Each of our underwater vehicles carries two battery packs in pressure-tight tubes, and this is the tube. It must hold 3.1 MPa of sea water outside, with margin, and slide in and out of plastic cradles bored 65.5.

Datum: either end face; both ends are the same.

- The pack is 58.4 across and 231 long, and needs 7 mm more for a squeezed pad.
- The end caps' spigots reach 14 in. They are 60.4 across to 7, then 59.5, with an O-ring of 57 × 1.5 at 10.5. Fitted, the ring is 60.2 across before it is squeezed.
- Four M2.5 countersunk screws hold each cap, 4 from the end; their heads must not scrape the cradles.

Wet decks, daily handling. 400 a year.

The cradles and the pack leave little room: 65 mm outside and 59 mm inside, a 3 mm wall. In 6061 its hoop stress is 3.1 × 32.5 / 3 = 34 MPa. A long, perfectly round tube would buckle at 69,000 / 3.64 × (3 / 31)³ = 17 MPa. A real one is slightly oval, so I count on three times the working pressure.

The length is 14 + 231 + 7 + 14 = 266 mm.

Each end is bored in steps. The mouth is 60.5 mm wide for 7.3 mm, so the O-ring passes the screw holes without touching their edges. A taper then squeezes it into a 59.6 mm seat. The screws lie outside the seal and need none of their own.

The countersinks set the heads 0.2 mm below the surface. The sea presses the caps in, so the screws only hold them in air. The tube is turned and anodised all over.

The part in CadQuery (millimetres):

```python
"""Battery tube, from z = 6 to z = 272; z = 0 is the outer face of one end cap, whose flange is 6 thick."""

import math
import cadquery as cq

BATTERY_L = 278
BATTERY_R = 32.5
BATTERY_SEAT_R = 29.8
BATTERY_BORE_R = 29.5  # a wall that buckles at three times the rated depth
CAP_T = 6
CAP_SCREW_Z = 10
MOUTH_R = 30.25
MOUTH_L = 7
CAP_SCREW_ANGLES = (45, 135, 225, 315)
CAP_SCREW_SUNK = 0.2
CLEARANCE = {2: 2.4, 2.5: 2.9, 3: 3.4, 4: 4.5, 5: 5.5, 6: 6.6}


def polar(r, angle, z=0):
    return cq.Vector(r * math.cos(math.radians(angle)), r * math.sin(math.radians(angle)), z)


def radial(r, angle, z):
    """A plane whose normal points out of the work."""
    return cq.Plane(origin=polar(r, angle, z), xDir=polar(1, angle + 90), normal=polar(1, angle))


def battery_tube_section():
    a, b, seat, mouth = CAP_T, BATTERY_L - CAP_T, BATTERY_SEAT_R, MOUTH_L + 0.3
    steps = [(MOUTH_R + 0.2, 0), (MOUTH_R, 0.5), (MOUTH_R, mouth), (seat, mouth + 1.6), (seat, 16), (BATTERY_BORE_R, 17)]
    return [(BATTERY_R, a), (BATTERY_R, b), *((r, b - z) for r, z in steps), *((r, a + z) for r, z in steps[::-1])]


pipe = cq.Workplane("XZ").polyline(battery_tube_section()).close().revolve(360, (0, 0, 0), (0, 1, 0))

# Clearance holes for ISO 10642 screws, heads sunk below the surface
for z in (CAP_SCREW_Z, BATTERY_L - CAP_SCREW_Z):
    for angle in CAP_SCREW_ANGLES:
        pipe = (
            pipe.copyWorkplane(cq.Workplane(radial(BATTERY_R, angle, z)))
            .pushPoints([(0, 0)])
            .cskHole(CLEARANCE[2.5], 2 * (1.12 * 2.5 + CAP_SCREW_SUNK), 90, depth=5 + CAP_SCREW_SUNK)
        )

result = pipe
```
